This front cover closes the lower 141 mm of a curtain opener, 50,000 a year, indoors up to 50 °C; heights run from its bottom, x from its middle, depths forward from the back plate. The plate is 41.8 wide, with a floor 34.2 wide, 2.1 high and 25.65 deep, whose barbs reach 35.5 across at depths 3.8 to 6.4; the upper cover meets it at 141, crowned at R83 to depth 35.3, with a 14 wide tongue down to 137.5 at depths 32 to 33.3. Three 12.2 mm buttons with 14 mm square flanges (front at 29.95) sit at heights 21.5, 38.3 and 55.1. It must support a circuit board (front at 26.6) at x ±13.3, heights 18.5 and 51, take 2.2 mm screws at (13, 129) and (-13, 116.3) from depth 19.8 to 28.2, and block two posts (x ±15.8, height 135, front at 21.3). A 12.35 x 6.5 charging plug enters below at depth 23.8, and its flap's nose hooks at 27.8, 1.25 up.

The shell has to look clean, guide three buttons and close without adjustment. I mould it in ABS with 1.6 mm walls, cavity from the front and core from behind, drafted by about half a degree.

The crowned front drops through an R23 scoop to a flat face at depth 31.8, so all three buttons stand equally proud. Their holes are 12.6 mm, about 0.2 mm clear a side. Two ribs 14.2 mm apart keep the square flanges from turning.

Four cored rests, 3.8 mm across, keep the board from bowing forward. Two 4.6 mm bosses have 1.85 mm pilot holes for the screws. Two ribs end 0.05 mm before the posts and shut them in.

The bottom is cut away for the plate's floor and the plug, with a ledge 1.2 mm high for the flap's nose. Notches for the barbs can't be drawn with the core, so one slide from below forms both.

The model, in FreeCAD:

```python
"""Lower shell. x runs from its middle, z up from its bottom, y toward the back plate, whose front face lies at y = 16.8: a depth forward from the plate is 16.8 - y."""

import math
import FreeCAD as App
import Part
from FreeCAD import Vector

LENGTH, HALF, CORNER, WALL, DRAFT = 203, 20.9, 3, 1.6, 0.6
CROWN = -18.5
FACE = -15
RIM = 16.8
CROWN_R, SCOOP_R, SCOOP_Z = 83, 23, 76
HEAD_SEAM = 141
BUTTON_D = 12.1
BUTTON_FLANGE = 14
BUTTON_Z = [21.5 + 16.8 * k for k in range(3)]
FLOOR_HALF, FLOOR_FRONT, FLOOR_TOP = 17.3, -9, 2.1
BARB, BARB_Y = 0.65, (10.4, 13)
TAB_HALF = 4.5
TAB_NOSE, TAB_LEDGE = 0.6, 1.2  # the nose at the tab's tip, and the ledge in the shell that it catches on
PLUG_HALF, PLUG_Y = 6.4, (-10.5, -3.5)  # room for the body of a USB Type-C plug, 12.35 x 6.5
SHELL_SCREWS = [(13, 129), (-13, 116.3)]
PILOT = 1.85
BOSS_D = 4.6
TRACK_Y = -3
BOARD_BACK = -8.6
BOARD_T = 1.2
BOARD_FRONT = BOARD_BACK - BOARD_T
BOARD_RESTS = [(x, z) for z in (18.5, 51) for x in (-13.3, 13.3)]
POST_X = 15.8
POST_D = 3
LUG_Z = (133.8, 189.3)
LUG_T = 2.7
SIDES = (-1, 1)


def block(x0, x1, z0, z1, start, end, draft=DRAFT):
    """A rectangle in x, z drawn along y from one level to another, narrowing by the draft."""
    x0, x1 = sorted((x0, x1))
    t = abs(end - start) * math.tan(math.radians(draft))
    a, b = (x0, x1, z0, z1), (x0 + t, x1 - t, z0 + t, z1 - t)
    if end < start:
        a, b = b, a
    return Part.makeWedge(a[0], min(start, end), a[2], b[2], b[0],
                          a[1], max(start, end), a[3], b[3], b[1])


def discs(d, places, start, end, draft=DRAFT):
    """Round bosses or holes along y, narrowing by the draft from start to end."""
    height = abs(end - start)
    r = d / 2
    tip = r - height * math.tan(math.radians(draft))
    axis = Vector(0, math.copysign(1, end - start), 0)
    if draft:
        return [Part.makeCone(r, tip, height, Vector(x, start, z), axis) for x, z in places]
    return [Part.makeCylinder(r, height, Vector(x, start, z), axis) for x, z in places]


def pilots(places, mouth, end, d=PILOT):
    """Holes along y for thread-forming screws, each with a lead-in; the deep ones are drafted."""
    return (discs(d, places, mouth, end, 0.5 if abs(end - mouth) > 7 else 0)
            + discs(d + 0.6, places, mouth, mouth + math.copysign(0.4, end - mouth), 40))


def crowned(inset):
    """All that lies behind the crowned front."""
    return Part.makeCylinder(CROWN_R - inset, LENGTH + 20, Vector(0, CROWN + CROWN_R, -10))


def scoop(inset):
    """All that lies before the button face and the hollow that sweeps up from it."""
    x, middle, r = -2 * HALF, FACE - SCOOP_R, SCOOP_R + inset
    a = Vector(x, middle - r, SCOOP_Z)
    b = Vector(x, middle - r, -10)
    c = Vector(x, middle + r, -10)
    d = Vector(x, middle + r, SCOOP_Z)
    side = Part.Wire([
        Part.LineSegment(a, b).toShape(),
        Part.LineSegment(b, c).toShape(),
        Part.LineSegment(c, d).toShape(),
        Part.Arc(d, Vector(x, middle, SCOOP_Z + r), a).toShape(),
    ])
    return Part.Face(side).extrude(Vector(4 * HALF, 0, 0))


def section(inset, top, y):
    """The drafted outline at a level y, with its lower corners rounded."""
    t = (RIM - y) * math.tan(math.radians(DRAFT))
    low, high = inset + t, top - t
    x, cx = HALF - low, HALF - CORNER
    k = (CORNER - low) * math.sqrt(0.5)
    a, b = Vector(-x, y, high), Vector(-x, y, CORNER)
    c, d = Vector(-cx, y, low), Vector(cx, y, low)
    e, f = Vector(x, y, CORNER), Vector(x, y, high)
    return Part.Wire([
        Part.LineSegment(a, b).toShape(),
        Part.Arc(b, Vector(-cx - k, y, CORNER - k), c).toShape(),
        Part.LineSegment(c, d).toShape(),
        Part.Arc(d, Vector(cx + k, y, CORNER - k), e).toShape(),
        Part.LineSegment(e, f).toShape(),
        Part.LineSegment(f, a).toShape(),
    ])


def shell_skin(inset, top):
    body = Part.makeLoft([section(inset, top, RIM), section(inset, top, CROWN - 1)], True, True)
    return body.common(crowned(inset)).cut(scoop(inset)).removeSplitter().Solids[0]


def shell_room():
    """The inside of the lower shell, the notch in its bottom that the back plate's floor fills, room for the charging plug, and the ledge for its cover."""
    room = shell_skin(WALL, HEAD_SEAM + 5)
    room = room.makeFillet(0.6, [e for e in room.Edges if e.CenterOfMass.y < FACE + WALL + 0.1 and e.CenterOfMass.z < HEAD_SEAM
                                 and (abs(e.CenterOfMass.x) > HALF - 4 or e.CenterOfMass.z < WALL + 1)])
    return [room,
            block(-FLOOR_HALF, FLOOR_HALF, -4, 4, RIM, FLOOR_FRONT, 0.5),
            block(-PLUG_HALF, PLUG_HALF, -4, 4, FLOOR_FRONT + 1, PLUG_Y[0], 0.5),
            block(-TAB_HALF - 0.3, TAB_HALF + 0.3, TAB_LEDGE, 4, PLUG_Y[0] + 0.5, PLUG_Y[0] - TAB_NOSE - 0.3, 0.5)]


def snap_notch(side):
    x = min(side * (FLOOR_HALF - 0.6), side * (FLOOR_HALF + BARB + 0.1))
    return Part.makeBox(BARB + 0.7, BARB_Y[1] - BARB_Y[0] + 0.3, FLOOR_TOP + 1.3, Vector(x, BARB_Y[0] - 0.2, -1))


def post_keepers(lug):
    """Two ribs of a cover that shut the guide posts into their slots"""
    middle = lug + LUG_T / 2
    return [block(s * (POST_X - 1.5), s * (HALF - 1.1), middle - 0.6, middle + 0.6,
                  CROWN + 2.6, TRACK_Y - POST_D / 2 - 0.05, 0.5) for s in SIDES]


inner = FACE + WALL
shell = shell_skin(0, HEAD_SEAM)
shell = shell.makeFillet(0.4, [e for e in shell.Edges if e.CenterOfMass.y < FACE + 0.1 and e.CenterOfMass.z < HEAD_SEAM - 1
                               and (abs(e.CenterOfMass.x) > HALF - 2 or e.CenterOfMass.z < 1)])
for piece in shell_room():
    shell = shell.cut(piece)
shell = shell.cut([snap_notch(s) for s in SIDES])
# Button holes, and two ribs that keep the buttons from turning.
shell = shell.cut(discs(BUTTON_D + 0.5, [(0, z) for z in BUTTON_Z], FACE, inner, 1)).removeSplitter()
guide = BUTTON_FLANGE / 2 + 0.1
shell = shell.fuse([block(s * guide, s * (guide + 1), BUTTON_Z[0] - 7, BUTTON_Z[2] + 7, inner, inner + 1.5, 1) for s in SIDES])
# Rests that the main board is pressed against, and bosses for the two long screws
shell = shell.fuse(discs(3.8, BOARD_RESTS, inner, BOARD_FRONT)).removeSplitter()
shell = shell.cut(discs(1.8, BOARD_RESTS, BOARD_FRONT, inner))
shell = shell.fuse(post_keepers(LUG_Z[0]))
shell = shell.fuse(discs(BOSS_D, SHELL_SCREWS, CROWN + 2, TRACK_Y, 0.5)).removeSplitter()
for hole in pilots(SHELL_SCREWS, TRACK_Y, FACE):
    shell = shell.cut(hole)

result = shell.removeSplitter()
Part.show(result)
```
